The welded frame of our turret punch press has two side plates with their inner faces 440 mm apart. Each end of the frame is still open below its nose, and I need the piece that closes it and ties the side plates together there.

Take the side plates' sharp nose corner, 450 above the floor, as datum. Above it their edges lean inward by 7.5°; below it they run back at 40° from the vertical. The corner itself is rounded to 200.

The end plate above is 20 thick. Its outer face starts 10 behind the datum, follows the lean, and stops 80 up the slope. The bottom plate's end lies 365 inward, from 370 to 410 below the datum. Fill what is open between those two, and stay inside the side plates' edges so that there is a corner to weld in.

No load acts on it directly. Both ends are alike, so we need 240 a year.

The opening has a straight slope and a rounded nose, so one bent plate closes it without a seam at the nose. It is S235, 440 wide and 20 thick like the plate above, so the two meet flush. The blank is laser cut and then rolled at the nose. Rolls leave the last 30 to 40 at a plate's edge flat, and the bend ends less than 1 below the seam. So the blank is cut 100 longer at that end, and trimmed to the seam after rolling.

The bend turns 47.5°, with 160 inside and 180 outside. Its tangent is 180 × tan 23.75° = 79 long, which just fits into the 80 below the seam; a larger radius would run past it. The outer skin stretches by 10/170 = 6%, which S235 stands cold.

The outer face stays 7 to 10 inside the side plates' edges all the way round, which leaves a corner for the weld. The sloping leg ends 525 from the bend's sharp corner. That is about 2 short of the bottom plate, a gap that the weld can fill.

The part in CadQuery (millimetres):

```python
"""Chin plate.

The origin is the bend's sharp outer corner, 10 behind the datum and midway between the side plates.
z runs up the lean, 7.5 degrees from the vertical, and y runs inward.
"""

from math import cos, radians, sin, tan
import cadquery as cq

FRAME_HALF = 260
SIDE_T = 40
WEB_HALF = FRAME_HALF - SIDE_T
LEAN = 7.5
CHIN = 40
END_T = 20
END_SEAM = 80
CHIN_LENGTH = 525


def polar(r, angle):
    return (r * cos(radians(angle)), r * sin(radians(angle)))


slope = CHIN + LEAN - 90
r = 8 * END_T  # rolled
setback = (r + END_T) * tan(radians(CHIN + LEAN) / 2)  # from the outer corner to the bend

body = (
    cq.Workplane("YZ")
    .moveTo(0, END_SEAM)
    .lineTo(0, setback)
    .tangentArcPoint(polar(setback, slope), relative=False)
    .polarLine(CHIN_LENGTH - setback, slope)
    .polarLine(END_T, slope + 90)
    .polarLine(CHIN_LENGTH - setback, slope + 180)
    .tangentArcPoint((END_T, setback), relative=False)
    .lineTo(END_T, END_SEAM)
    .close()
    .extrude(WEB_HALF, both=True)
)

result = body
```
